A swinging arm's bearing hub is bolted to the top of a column through this ring, which is joined to the hub's lower end. From the hub's axis, the neighbours are the hub itself, with a 150 mm step below its 160 mm body (the step's length follows this part), and the column's top plate, 245 mm across and 19 mm thick, with six 13.5 mm holes on a 208 mm circle through which M12 x 35 screws come from below. The arm tries to tip the hub over with 3.5 kN·m from any side, and the joint face must be square to the bearings; 60 a year.

With 3.5 kN·m on six screws, the most loaded one pulls 4 × 3,500 / (6 × 0.208) = 11.2 kN. That pull acts 24 mm outside the hub's body and bends the ring there. At 14 mm thick, the 84 mm of ring that belongs to one screw sees about 98 MPa, which S355 carries easily.

The ring is laser-cut from 15 mm plate with a 150.4 mm bore, so it slips over the step and lies against the body's shoulder for welding. Welding dishes it, so the joint face is then turned on the hub, which takes the last millimetre and makes it square to the axis.

The six holes are tapped M12 after that, so no nuts are needed beside the hub. The outside is 235 mm: it stays within the column's plate and leaves 7.5 mm of steel outside each thread.

The model, in FreeCAD:

```python
"""Hub flange."""

import math
import FreeCAD as App
import Part
from FreeCAD import Vector

FACED = 1
FLANGE_PCD = 208
HUB_FLANGE = 235
HUB_FLANGE_T = 15 - FACED
HUB_STEP = 150


def polar(radius, angle):
    return radius * math.cos(math.radians(angle)), radius * math.sin(math.radians(angle))


def circle_of(pcd, count, first=0):
    return [polar(pcd / 2, first + 360 * k / count) for k in range(count)]


FLANGE_BOLTS = circle_of(FLANGE_PCD, 6)

flange = Part.makeCylinder(HUB_FLANGE / 2, HUB_FLANGE_T)
holes = [Part.makeCylinder(HUB_STEP / 2 + 0.2, HUB_FLANGE_T + 2, Vector(0, 0, -1))]
for x, y in FLANGE_BOLTS:
    holes.append(Part.makeCylinder(12 / 2, HUB_FLANGE_T + 2, Vector(x, y, -1)))  # M12

result = flange.cut(holes)
Part.show(result)
```
